Design the smooth white cover that hides a loudspeaker on each flank of a patrol robot and gives the flank its character: a drop with its point upward.

Datum: the point on the body 600 above the floor, 275 from the robot's axis; y runs up the surface, which leans 9°.

- It stands on a grey plate, 2.8 thick and curved like the body: 598 long, 225 wide, from y 300 to y -298. The plate must show as a border of at least 10.
- The loudspeaker mount is bonded to the cover's inside and needs 30 of depth over the body. Its round nose, 59 across, stands square to the body at y -158, where the body leans 6°, and so shows through the cover at y -160.
- Nothing may reach beyond 340 from the robot's axis, since the bumper is at 350.
- Loads: leaning hands, no impacts.
- 200 a year, indoor use.

A shallow blister without undercuts is a natural vacuum forming. I use ABS, 2.8 mm thick, and trim it on a router.

The form is a round section of 100 mm radius, swept down a curved crest. The crest rises gently from the point and is fullest near the foot, where the loudspeaker needs its depth: it stands up to 43 mm off the body, and about 39 mm over the loudspeaker's middle. Its highest line is 336 mm from the robot's axis, 14 mm behind the bumper.

The outline is a drop, 546 long and 170 wide, which leaves nearly 12 mm of the grey plate beside the point, the narrowest place, and 34 mm below the foot. It is cut straight through in one direction, so the edge's inner corner comes down close to the plate.

The 60 mm hole for the loudspeaker's nose is cut along the nose's own axis, which keeps the gap at 0.5 mm all round.

CAD program (CadQuery, mm):

```python
"""Wing."""

import math
import cadquery as cq

HEIGHT = 1200
EGG = [(98, 44.5), (500, 16.5), (2900, 0)]
WING_LEAN, WING_HEIGHT, WING_WALL, WING_ROUND = 9, 600, 2.8, 100
CREST_START, CREST_SLOPE, CREST = (212, 900), 29, [(250, 20), (3000, 13.5), (335, -35)]
WING_EDGE = (282, [(28, 26), (345, 10.5), (1850, 1.5), (250, -26)])
HUB_HEIGHT = 443
HUB_D = 60


def cos(angle):
    return math.cos(math.radians(angle))


def sin(angle):
    return math.sin(math.radians(angle))


def chain(start, slope, arcs):
    """Tangent arcs from a point, each as centre, radius, first and last slope."""
    (x, y), out = start, []
    for radius, end in arcs:
        centre = (x - radius * cos(slope), y - radius * sin(slope))
        out.append((centre, radius, slope, end))
        x, y, slope = centre[0] + radius * cos(end), centre[1] + radius * sin(end), end
    return out


EGG_ARCS = chain((0, HEIGHT), 90, EGG)


def egg_at(height):
    """Radius and slope of the egg."""
    for (x, y), radius, _, end in EGG_ARCS:
        if height >= y + radius * sin(end):
            slope = math.degrees(math.asin((height - y) / radius))
            return x + radius * cos(slope), slope


def leaning(radius, height, slope):
    """A place with x across, y up the slope and z outward."""
    return cq.Location((0, -radius, height), (1, 0, 0), 90 - slope)


def on_egg(height):
    radius, slope = egg_at(height)
    return leaning(radius, height, slope)


WING = leaning(egg_at(WING_HEIGHT)[0], WING_HEIGHT, WING_LEAN)
HUB = on_egg(HUB_HEIGHT)


def seen_from(place, solid):
    return cq.Workplane(obj=solid.val().moved(place ** -1))


def blister(wall=0):
    """The wing as a solid: a round section swept down its crest."""
    section = WING_ROUND - wall
    flat = WING_ROUND / 4 - wall
    half = math.sqrt(section**2 - flat**2)
    solid = cq.Workplane()
    for (x, z), radius, first, last in chain(CREST_START, CREST_SLOPE, CREST):
        middle = radius - WING_ROUND
        plane = cq.Plane(
            origin=(0, -x, z),
            xDir=(0, -cos(first), sin(first)),
            normal=(0, sin(first), cos(first)),
        )
        solid = solid.union(
            cq.Workplane(plane)
            .moveTo(middle + flat, -half)
            .threePointArc((middle + section, 0), (middle + flat, half))
            .close()
            .revolve(first - last, (0, 0, 0), (0, 1, 0))
        )
    return solid


def teardrop(top, arcs):
    (x, _), radius, _, slope = chain((0, top), 90, arcs)[-1]
    points = [
        (cx + r * cos(angle), cy + r * sin(angle))
        for (cx, cy), r, first, last in chain((0, top), 90, [*arcs, (radius + x / cos(slope), -90)])
        for angle in ((first + last) / 2, last)
    ]
    right, bottom = points[1:-2], points[-1]
    left = [(-px, py) for px, py in reversed(right)]
    through = [(0, top), *right, bottom, *left]
    outline = cq.Workplane("XY").moveTo(*left[-1])
    for middle, end in zip(through[::2], through[1::2]):
        outline = outline.threePointArc(middle, end)
    return outline.close()


wing = (
    teardrop(*WING_EDGE)
    .extrude(60, both=True)
    .intersect(seen_from(WING, blister()))
    .cut(seen_from(WING, blister(WING_WALL)))
)
hub = cq.Workplane("XY").circle(HUB_D / 2).extrude(60)
wing = wing.cut(cq.Workplane(obj=hub.val().moved(WING ** -1 * HUB)))

result = cq.Workplane(obj=wing.val().fix())
```
